- Palm and wrist of a reception robot's left hand. It only gestures; the digits are separate, fixed pieces.
- Datum: the wrist's axis at the forearm's lower end, x outward, y to the back, z up.
- Forearm: 42 mm round at its end, with a bore 30.2 mm wide and 19 deep, which opens into its hollow. One 2.9 × 13 mm screw enters from the back at z 12.
- Four fingers start at x −12, z −71, at y −20, −5.5, 9 and 23. The thumb starts at x −17, y −38.5, z −52. Each has a glued peg, 7 mm thick and 8 long.
- Load: 20 N at the palm's end, in any level direction, and a 0.2 kg flag.
- Touched and wiped daily.
- 120 a year, plus as many mirrored.

The shape is a palm, a ball of the thumb and a round wrist, in one piece. Left and right differ, so moulding would need two costly tools for 120 pieces each. Sintered nylon needs none, and the right hand comes from the mirrored file. It is filled and painted for wiping, with the wrist's peg and the five sockets masked, since a coat of 0.1 mm would use up their play.

A 30 mm peg, 0.2 mm under the forearm's bore, carries the load. At the forearm's end, 20 N × 71 mm = 1.4 N m gives 0.5 MPa. The screw, in a 2.3 mm pilot, only keeps the peg from turning or sliding out.

Below it, a 42 mm ball continues the forearm's width. It is cut off 1.5 mm short of the forearm, so the joint reads as a wrist. The palm is 62 mm across and 22 mm thick where the fingers start. Five sockets, 7.2 mm wide and 8 deep, leave 0.1 mm of glue round each peg.

The lower rims of the palm and of the ball of the thumb are rounded to 1 mm. Left square, they would be too sharp for a hand that people touch.

The part in CadQuery (millimetres):

```python
"""Left hand, in the robot's frame: the brief's datum lies at x 152, y 0, z 728."""

import math
import cadquery as cq


def polar(radius, degrees):
    return radius * math.cos(math.radians(degrees)), radius * math.sin(math.radians(degrees))


WRIST_X = 152
WRIST_Z = 728
GLUE = 0.1
PILOT = {2.2: 1.75, 2.9: 2.3}  # for thread-forming screws
PALM = [(z, x, half, front, back, (front + back) / 2, full, full) for z, x, half, front, back, full in [
    (657, 140, 11, -29, 33, 3.4), (675, 143, 13, -29, 32, 3), (692, 146, 14, -27, 28, 2.6), (702, 148, 13, -22, 22, 2.2), (712, 150, 10, -14, 14, 2)]]
WRIST_BALL, WRIST_BALL_Z, WRIST_GAP = 42, 716, 1.5
THENAR = [(z, x, half, front, back, (front + back) / 2, 2, 2) for z, x, half, front, back in [(676, 135, 10, -47, -24), (690, 138, 12, -44, -16), (705, 144, 13, -33, -6), (721, 150, 11, -16, 2)]]
FINGER_LINKS, THUMB_LINKS = [(0.42, 10), (0.3, 22), (0.28, 34)], [(0.55, 2), (0.45, 12)]  # each link: its share of the length, and how far it curls in; the knuckles are fixed
DIGITS = {"Finger": (59, 13.4, FINGER_LINKS, [-20, 9]), "Middle finger": (68, 13.6, FINGER_LINKS, [-5.5]), "Little finger": (43, 12.4, FINGER_LINKS, [23]),
          "Thumb": (35, 17, THUMB_LINKS, [-38.5])}  # length, thickness, links, and y of each
FINGER_PEG = 7
FINGER_PEG_L = 8
WRIST_D = 30
WRIST_L = 22
WRIST_SCREW_Z = 740
RIM_ROUND = 1  # on the lower rims of the palm and of the ball of the thumb, which people touch


def running(steps):
    """The distance from the start to each mark."""
    marks = [0]
    for step in steps:
        marks.append(marks[-1] + step)
    return marks


def passed(marks, s):
    """How many of the marks lie at or before s."""
    return sum(mark <= s for mark in marks)


def eased(rows, count=240):
    """Many rows at even steps, on curves that pass through the given ones and never overshoot them."""
    steps = [math.hypot(b[0] - a[0], max(abs(v - u) for u, v in zip(a[1:5], b[1:5]))) for a, b in zip(rows, rows[1:])]
    rates = [[(v - u) / h for u, v in zip(a, b)] for a, b, h in zip(rows, rows[1:], steps)]
    slopes = [rates[0], *([2 * p * q / (p + q) if p * q > 0 else 0 for p, q in zip(a, b)] for a, b in zip(rates, rates[1:])), rates[-1]]
    marks, out = running(steps), []
    for i in range(count + 1):
        s = marks[-1] * i / count
        k = min(passed(marks, s), len(steps)) - 1
        t, h = (s - marks[k]) / steps[k], steps[k]
        out.append([(1 + 2 * t) * (1 - t) ** 2 * a + t * (1 - t) ** 2 * h * p + t * t * (3 - 2 * t) * b + t * t * (t - 1) * h * q for a, b, p, q in zip(rows[k], rows[k + 1], slopes[k], slopes[k + 1])])
    return out


def half_section(row, side):
    """Thirteen points at even steps round the front (side -1) or back of a row, and the curve through them."""
    z, x, half, front, back, mid, *full = row
    deep, n = (back if side > 0 else front) - mid, full[side > 0]
    turns = [(math.copysign(abs(c) ** (2 / n), c), round(s, 9) ** (2 / n)) for c, s in (polar(1, 0.9 * k) for k in range(201))]
    fine = [cq.Vector(x + half * c, mid + deep * s, z) for c, s in turns]
    run = running((b - a).Length for a, b in zip(fine, fine[1:]))
    spots = [(passed(run, s) - 1, s) for s in (run[-1] * k / 12 for k in range(1, 12))]
    points = [fine[0], *(fine[i] + (fine[i + 1] - fine[i]) * ((s - run[i]) / (run[i + 1] - run[i])) for i, s in spots), fine[-1]]
    ways = [cq.Vector(0, way * side * run[-1] / 12, 0) for way in (1, -1)]
    return cq.Edge.makeSpline(points, tangents=ways, parameters=[float(k) for k in range(13)], scale=False)


def body(rows, count=20):
    """The smooth solid through the rows."""
    fine = eased(rows)
    sections = [cq.Wire.assembleEdges([half_section(row, side) for side in (-1, 1)]) for row in fine[::len(fine) // count]]
    return cq.Workplane(obj=cq.Solid.makeLoft(sections))


def digit_roots(name):
    """Where a finger or the thumb leaves the left hand."""
    z, x, *_ = (THENAR if name == "Thumb" else PALM)[0]
    return [(x, y, z) for y in DIGITS[name][3]]


def left_hand():
    palm, thenar = (form.faces("<Z").edges().fillet(RIM_ROUND) for form in (body(PALM, count=10), body(THENAR, count=6)))
    ball = (
        cq.Workplane(origin=(WRIST_X, 0, WRIST_BALL_Z))
        .sphere(WRIST_BALL / 2)
        .intersect(cq.Workplane(origin=(WRIST_X, 0, 0)).box(100, 100, WRIST_Z - WRIST_GAP, centered=(True, True, False)))
    )
    wrist = cq.Workplane(origin=(WRIST_X, 0, WRIST_Z - 4)).circle(WRIST_D / 2).extrude(WRIST_L + 3)
    hand = palm.union(thenar).union(ball).union(wrist)

    roots = [root for name in DIGITS for root in digit_roots(name)]
    hand = hand.cut(cq.Workplane().pushPoints(roots).cylinder(FINGER_PEG_L, FINGER_PEG / 2 + GLUE, centered=(True, True, False)))
    screw = cq.Workplane("XZ", origin=(WRIST_X, WRIST_D / 2 + 3, WRIST_SCREW_Z)).circle(PILOT[2.9] / 2).extrude(15)
    return hand.cut(screw)


result = left_hand()
```
